- Lets an M6 bolt be tightened across a thin square tube in a drone's payload rack without crushing it.
- Datum: the outer face of the tube's near wall.
- Tube: 25 mm square, 2 mm wall. The near wall has a 10 mm hole; the far wall has 6.6 mm, for the bolt only.
- The bolt's head or nut bears on the near side.
- In flight up to 800 N pulls along the bolt, with 2 g on the canisters. The bolt is drawn to about 5 kN so that the joint never opens.
- Rain and vibration.
- 720 a year.

The bolt's 5 kN has to pass the tube without bending its walls. A column that stands on the inside of the far wall does that, and it must enter through the 10 mm hole. So the shank is 9.8 mm with a 6.6 mm bore, 23 mm long, which is the tube's 25 less one wall.

A flange 16 mm across and 2 mm thick rests on the near wall. It spreads the bolt's head over the large hole and ties that wall into the joint.

The foot has a 0.3 mm bevel to find the hole. Its bearing ring is 32 mm², so 5 kN presses with 155 MPa, which 6061 takes. It is round throughout and comes straight off a lathe from bar at 720 a year.

The part in OpenSCAD (millimetres):

```openscad
// Rack sleeve. It stands on one wall of the tube, and its flange bears on the other.
//
// z = 0 is the foot, on the inside of the far wall; the brief's datum, the near wall's outer face, lies at z = 23, under the flange.

$fn = 96;

clear_m6 = 6.6;  // clearance hole
tube_wall = 2;
rack_section = 25;
rack_access_d = 10;
sleeve_flange_d = 16;
sleeve_flange_t = 2;

sleeve_r = (rack_access_d - 0.2) / 2;
sleeve_l = rack_section - tube_wall;

// The (radius, height) outline of the sleeve, from the bore outwards.
rack_sleeve = [
    [clear_m6 / 2, 0],
    [sleeve_r - 0.3, 0],
    [sleeve_r, 0.3],
    [sleeve_r, sleeve_l],
    [sleeve_flange_d / 2, sleeve_l],
    [sleeve_flange_d / 2, sleeve_l + sleeve_flange_t],
    [clear_m6 / 2, sleeve_l + sleeve_flange_t],
];

rotate_extrude()
    polygon(rack_sleeve);
```
